Design the mount between a robot's tool flange and a detachable mechanical hand; 1,000 a year are needed. All heights are from the flange face.

- The flange is ISO 9409-1-50-4-M6: a Ø31.5 recess that takes a 6 mm spigot, four M6 threads 8 mm deep on Ø50 at 45°, and a 6 mm dowel hole 6.5 mm deep on the same circle at −90°.
- The hand ends in a round stub of Ø44. Its end face stands at 16 mm and the palm begins at 32 mm.
- The stub has four radial M3 threads at 22 mm, at 0°, 90°, 180° and 270°. The hand must come off by these alone.
- A contact plug of Ø13.5 runs along the axis from the stub into the recess.
- Load: 50 N in any direction, 90 mm in front of the flange.
- Indoors, often handled.

The hand is released by its radial screws, so the flange bolts can sit under it. The collar is a Ø64 cup, turned from 6061-T6 bar and painted with its fits masked. A 5 mm spigot enters the recess, and a Ø44 bore takes the stub down to its seat at 16 mm. A 14 mm hole lets the contact plug through.

The M6 heads sink in 11 mm counterbores that break into the bore and leave a 5.5 mm floor. An M6 × 12 screw then has 6.5 mm of the 8 mm thread. The load makes 4.5 N m, or about 4 × 4.5/(4 × 0.05) = 90 N on the most loaded bolt, so the 1.5 mm left outside the counterbores is enough. The M3 heads sit in 6 mm spot faces between the bolts. A shallow oval, 18 × 7 mm, is sunk into the back.

CAD program (CadQuery, mm):

```python
"""Hand collar."""

import cadquery as cq

SLIP = 0.03
DOWEL_PRESS = 0.02
EDGE = 0.4  # lead-in chamfers
CLEAR = {2: 2.4, 2.5: 2.9, 3: 3.4, 4: 4.5, 5: 5.5, 6: 6.6, 8: 9}


class Bolts:
    """A circle of socket screws."""

    def __init__(self, m, length, count, circle, start=0):
        self.m = m
        self.length = length
        self.count = count
        self.circle = circle
        self.start = start


FLANGE_BOLTS = Bolts(6, 12, 4, 50, 45)
FLANGE_RECESS = (31.5, 6.5)
FLANGE_DOWEL = 6
COLLAR_D, COLLAR_H, COLLAR_FLOOR, COLLAR_SPIGOT, COLLAR_DOWEL_DEPTH = 64, 32, 5.5, 5, 8
COLLAR_BORE = 14
COLLAR_OVAL, COLLAR_OVAL_HEIGHT, COLLAR_OVAL_FLOOR = (18, 7), 5, 30  # sunk into its back
COLLAR_SCREWS, COLLAR_SCREW_HEIGHT, COLLAR_SCREW_SEAT = (0, 90, 180, 270), 22, 28
STUB_D = 44
STUB_H = 16

FLANGE_DOWEL_AT = (0, -FLANGE_BOLTS.circle / 2)


def collar_profile():
    """On the flange's face; the spigot enters its recess."""
    spigot, seat = (FLANGE_RECESS[0] - SLIP) / 2, COLLAR_H - STUB_H
    return [(COLLAR_BORE / 2, -COLLAR_SPIGOT), (spigot, -COLLAR_SPIGOT), (spigot, 0), (COLLAR_D / 2, 0), (COLLAR_D / 2, COLLAR_H),
            (STUB_D / 2, COLLAR_H), (STUB_D / 2, seat), (COLLAR_BORE / 2, seat)]


# the end faces' edges, the bore's and the rim's: every outside corner
outside_corners = (
    cq.selectors.StringSyntaxSelector("<Z or >Z")
    + cq.selectors.RadiusNthSelector(0)
    + cq.selectors.RadiusNthSelector(-1)
)

collar = (
    cq.Workplane("XZ")
    .polyline(collar_profile())
    .close()
    .revolve(360, (0, 0), (0, 1))
    .edges(outside_corners)
    .chamfer(EDGE)
    .faces(">Z")
    .workplane(origin=(0, 0, COLLAR_H))
    .polarArray(FLANGE_BOLTS.circle / 2, FLANGE_BOLTS.start, 360, FLANGE_BOLTS.count)
    .cboreHole(CLEAR[FLANGE_BOLTS.m], 11, COLLAR_H - COLLAR_FLOOR)
)

dowel = (
    cq.Workplane("XY", origin=(*FLANGE_DOWEL_AT, -1))
    .circle((FLANGE_DOWEL - DOWEL_PRESS) / 2)
    .extrude(COLLAR_DOWEL_DEPTH + 1)
)
collar = collar.cut(dowel)

screw_seat = cq.Workplane("YZ", origin=(COLLAR_SCREW_SEAT, 0, COLLAR_SCREW_HEIGHT))
screw = screw_seat.circle(CLEAR[3] / 2).extrude(-8).union(screw_seat.circle(3).extrude(6))
for angle in COLLAR_SCREWS:
    collar = collar.cut(screw.rotate((0, 0, 0), (0, 0, 1), angle))

oval = (
    cq.Workplane("XZ", origin=(0, -COLLAR_OVAL_FLOOR, COLLAR_OVAL_HEIGHT))
    .slot2D(*COLLAR_OVAL)
    .extrude(COLLAR_D / 2)
)
collar = collar.cut(oval)

result = collar
```
